Inside a covered slide, this part ties the screw's nut to two runner blocks and carries a bridge plate outside the cover. Heights from the bed, widths from the centre line.
- Runner blocks: 20 mm wide, at ±11.5 mm, tops at 15.5 mm, M3 on 16 × 15 mm. One is located, the other aligned.
- Nut on the axis at 33 mm: body 24 mm, flange 40 wide × 26 high × 8 mm, M3 on a 32 mm circle, 30° from level; it centres itself. Oil hole in the flange's seat at +17.25 mm.
- Stops 129 mm apart; 105 mm of travel between them.
- Channel 48 mm wide, up to 39 mm. Cover underside at 49 mm, its lips down to 47.5 mm at ±26.3 to 27.5 mm.
- End-block heads ±26 mm wide.
- Bridge: seat at 48 mm, M2.5 on 22.5 × 64 mm, 2.5 mm dowels at (−6.4, −32) and (6.4, 32) mm.
- 30 kg; peak thrust 1,070 N at 60 mm. Greased from outside. 600 yearly.

Stops and travel leave 129 − 105 = 24 mm for the body. The nut's flange would add 8 mm, so it lies flush in a pocket 41 mm wide. The cheeks left beside it are 2.8 mm thick, but only 1.3 mm where the counterbores of the runner screws cut into them; they still carry the wings over the full length.

The wings are 8 mm thick, 1 mm above the channel and 1 mm under the cover, with a 1.5 mm fillet at the root. They widen from 24 to 30 mm only outside the end-block heads. Grooves 1.4 mm deep clear the cover's lips.

The 24.5 mm bore lets the nut centre itself. A 1 mm keel locates one runner block. The runner screws have button heads that end at 19.65 mm; cap heads would reach 21 mm and hit the flange at 20 mm.

Three drillings lead grease from the wing to the nut. The part is milled from 6061-T6 and anodised black.

The model, in FreeCAD:

```python
"""Saddle."""

import math
import FreeCAD as App
import Part
from FreeCAD import Vector

AXIS_Z = 33  # ball screw above the bed, where z = 0
THREADS = {2.5: (0.45, 2.05, 2.9, 5), 3: (0.5, 2.5, 3.4, 6), 4: (0.7, 3.3, 4.5, 7.5)}
RUN_OUT = 3  # pitches drilled beyond a blind thread
DRILL_POINT = 140
MOUTH = 0.3  # lead-in of holes
LEAD_IN = 0.5  # lead-in of the nut's bore
DOWEL_PRESS = 0.02
REAM_STOCK, REAM_RUN_OUT = 0.1, 0.8  # the drill before a reamer is so much smaller, and goes so much deeper
BASE_H = 39
SEAT_Z = 5.5
FLOAT = 0.3  # room between the keel and the second runner block, for aligning
RAIL_GAUGE = 23
RUNNER_H = 10
RUNNER_W = 20
RUNNER_HOLES_X = 16
RUNNER_HOLES_Y = 15
NUT_FLANGE_T = 8
NUT_PCD = 32
NUT_HOLE_ANGLE = 30
OIL_Y = 17.25
SADDLE_L, SADDLE_W, SADDLE_TOP = 24, 46.6, 48
SADDLE_Z = SEAT_Z + RUNNER_H
WING_Z = BASE_H + 1
WING_L, WING_FLARE, WING_BLEND = 30, 28.5, 8.5  # the wings widen where they pass the heads of the end blocks
WING_ROOT = 1.5  # fillet under each wing
KEEL_H = 1  # datum rib between the runner blocks
LIP_GROOVE_IN, LIP_GROOVE_W, LIP_GROOVE_DEEP = 25, 4, 1.4
NUT_BORE = 24.5  # leaves the nut room to centre itself on the screw
STEP_W, STEP_Z, STEP_R, NUT_SCREW_DEEP = 41, 19.5, 5.5, 6.5  # room for the nut's flange at the -x end, between two cheeks that carry the wings
RUNNER_GRIP = 2.5  # metal under the heads of the runner screws
GREASE_X, GREASE_Z, GREASE_D = 1, 43, THREADS[2.5][1]  # way from the nipple in the +y wing, down to the nut's oil hole
NIPPLE_D = 3
NIPPLE_DEEP = 5
PLUG_D = 2.5
PLUG_DEEP = 3.8
O_RING_SEAT = 4.2
O_RING_DEEP = 0.8
BRIDGE_W = 70
BRIDGE_SCREWS_X = 22.5
BRIDGE_SCREWS_Y = 64
BRIDGE_DOWEL_D, BRIDGE_DOWEL_X = 2.5, 6.4
BRIDGE_DOWEL_DEEP = 5.5  # in the saddle
NUT_X = NUT_FLANGE_T - SADDLE_L / 2  # seat of the nut's flange, from the carriage's middle: the flange lies flush with the cheeks
SIDES = (-1, 1)


def row(count, pitch, middle=0):
    return [middle + (i - (count - 1) / 2) * pitch for i in range(count)]


def grid(first, second, middle=(0, 0)):
    return [(middle[0] + a * first / 2, middle[1] + b * second / 2) for a, b in ((-1, -1), (1, -1), (1, 1), (-1, 1))]


def bolt_circle(diameter, middle=(0, 0), angle=45):
    """Four holes, at that angle to either side of the first axis."""
    return grid(diameter * math.cos(math.radians(angle)), diameter * math.sin(math.radians(angle)), middle)


RAIL_YS = row(2, RAIL_GAUGE)
RUNNER_SCREWS = [p for y in RAIL_YS for p in grid(RUNNER_HOLES_X, RUNNER_HOLES_Y, (0, y))]
BRIDGE_SCREWS = grid(BRIDGE_SCREWS_X, BRIDGE_SCREWS_Y)
BRIDGE_DOWELS = [(s * BRIDGE_DOWEL_X, s * BRIDGE_SCREWS_Y / 2) for s in SIDES]
NUT_SCREWS = bolt_circle(NUT_PCD, (0, AXIS_Z), NUT_HOLE_ANGLE)
OIL_PORT = [(OIL_Y, AXIS_Z)]
ON_AXIS = [(0, AXIS_Z)]
GREASE_ACROSS = BRIDGE_W / 2 - OIL_Y + GREASE_D / 2  # depths of the three drillings of the grease way
GREASE_DOWN = SADDLE_TOP - AXIS_Z + GREASE_D / 2
GREASE_ALONG = GREASE_X - NUT_X
PX = (1, 0, 0)
NX = (-1, 0, 0)
PY = (0, 1, 0)
PZ = (0, 0, 1)


def on(normal, level, points):
    """Places on the face at that level, z pointing along its normal; points give the two other coordinates."""
    k = [abs(v) for v in normal].index(1)
    x_dir = Vector(*(PY if k == 0 else PX))
    z_dir = Vector(*normal)
    turn = App.Rotation(x_dir, z_dir.cross(x_dir), z_dir, "ZXY")
    return [App.Placement(Vector(*p[:k], level, *p[k:]), turn) for p in points]


def cut_at(part, places, tool):
    return part.cut([tool.transformed(place.toMatrix()) for place in places])


def hole(part, places, d, depth, mouth=MOUTH, point=False):
    """A hole at each place, with its lead-in."""
    part = cut_at(part, places, Part.makeCylinder(d / 2, depth, Vector(0, 0, -depth)))
    if mouth:
        part = cut_at(part, places, Part.makeCone(d / 2, d / 2 + mouth, mouth, Vector(0, 0, -mouth)))
    if point:
        tip = d / 2 / math.tan(math.radians(DRILL_POINT / 2))
        part = cut_at(part, places, Part.makeCone(0, d / 2, tip, Vector(0, 0, -depth - tip)))
    return part


def blind_thread(part, places, size, depth):
    pitch, core = THREADS[size][:2]
    part = hole(part, places, size, depth)
    return hole(part, places, core, depth + RUN_OUT * pitch, 0, point=True)


def blind_reamed_hole(part, places, d, depth, mouth=MOUTH):
    part = hole(part, places, d, depth, mouth)
    return hole(part, places, round(d - REAM_STOCK, 1), depth + REAM_RUN_OUT, 0, point=True)


def screw_hole(part, places, size, depth, sink=0):
    """A clearance hole, counterbored by sink."""
    clear, bore = THREADS[size][2:]
    part = hole(part, places, clear, depth, 0 if sink else MOUTH)
    if sink:
        part = hole(part, places, bore, sink, 0.2)
    return part


def near(a, b):
    return abs(a - b) < 1e-3


def edges_along(shape, y, z):
    """Edges with their middle at that height, and that far to either side."""
    return [e for e in shape.Edges if near(abs(e.CenterOfMass.y), y) and near(e.CenterOfMass.z, z)]


def saddle_outline():
    """Seen from above."""
    body, tip = SADDLE_L / 2, WING_L / 2
    quarter = [(body, WING_FLARE), (tip, WING_FLARE + tip - body), (tip, BRIDGE_W / 2)]
    half = [(x, -y) for x, y in reversed(quarter)] + quarter
    points = [Vector(x, y, 0) for x, y in half + [(-x, -y) for x, y in half]]
    outline = Part.Face(Part.makePolygon(points + points[:1])).extrude(Vector(0, 0, SADDLE_TOP))
    return outline.makeFillet(WING_BLEND, edges_along(outline, WING_FLARE, SADDLE_TOP / 2))


def flange_step():
    """The room for the nut's flange; it runs out at the top."""
    step = Part.makeBox(NUT_FLANGE_T, STEP_W, SADDLE_TOP - STEP_Z + STEP_R,
                        Vector(NUT_X - NUT_FLANGE_T, -STEP_W / 2, STEP_Z))
    return step.makeFillet(STEP_R, edges_along(step, STEP_W / 2, STEP_Z))


keel = (RAIL_GAUGE - RUNNER_W) / 2
saddle = Part.makeBox(WING_L, SADDLE_W, SADDLE_TOP - SADDLE_Z, Vector(-WING_L / 2, -SADDLE_W / 2, SADDLE_Z))
wings = Part.makeBox(WING_L, BRIDGE_W, SADDLE_TOP - WING_Z, Vector(-WING_L / 2, -BRIDGE_W / 2, WING_Z))
saddle = saddle.fuse(wings).removeSplitter()
saddle = saddle.makeFillet(WING_ROOT, edges_along(saddle, SADDLE_W / 2, WING_Z))
rib = Part.makeBox(WING_L, 2 * keel - FLOAT, KEEL_H, Vector(-WING_L / 2, -keel, SADDLE_Z - KEEL_H))
saddle = saddle.fuse(rib).removeSplitter()
for s in SIDES:
    groove_y = s * (LIP_GROOVE_IN + LIP_GROOVE_W / 2) - LIP_GROOVE_W / 2
    saddle = saddle.cut(Part.makeBox(WING_L, LIP_GROOVE_W, 2 * LIP_GROOVE_DEEP,
                                     Vector(-WING_L / 2, groove_y, SADDLE_TOP - LIP_GROOVE_DEEP)))
saddle = saddle.common(saddle_outline())
saddle = saddle.cut(flange_step())

saddle = hole(saddle, on(NX, NUT_X, ON_AXIS), NUT_BORE, SADDLE_L, LEAD_IN)
saddle = blind_thread(saddle, on(NX, NUT_X, NUT_SCREWS), 3, NUT_SCREW_DEEP)

places = on(PY, BRIDGE_W / 2, [(GREASE_X, GREASE_Z)])
saddle = blind_thread(saddle, places, NIPPLE_D, NIPPLE_DEEP)
saddle = hole(saddle, places, GREASE_D, GREASE_ACROSS, 0, point=True)

places = on(PZ, SADDLE_TOP, [(GREASE_X, OIL_Y)])
saddle = hole(saddle, places, PLUG_D, PLUG_DEEP)
saddle = hole(saddle, places, GREASE_D, GREASE_DOWN, 0, point=True)

places = on(NX, NUT_X, OIL_PORT)
saddle = hole(saddle, places, O_RING_SEAT, O_RING_DEEP, 0)
saddle = hole(saddle, places, GREASE_D, GREASE_ALONG, 0, point=True)

saddle = screw_hole(saddle, on(PZ, SADDLE_TOP, RUNNER_SCREWS), 3, SADDLE_TOP - SADDLE_Z, SADDLE_TOP - SADDLE_Z - RUNNER_GRIP)
saddle = hole(saddle, on(PZ, SADDLE_TOP, BRIDGE_SCREWS), 2.5, SADDLE_TOP - WING_Z)
saddle = blind_reamed_hole(saddle, on(PZ, SADDLE_TOP, BRIDGE_DOWELS), BRIDGE_DOWEL_D - DOWEL_PRESS, BRIDGE_DOWEL_DEEP)

result = saddle.removeSplitter()
Part.show(result)
```
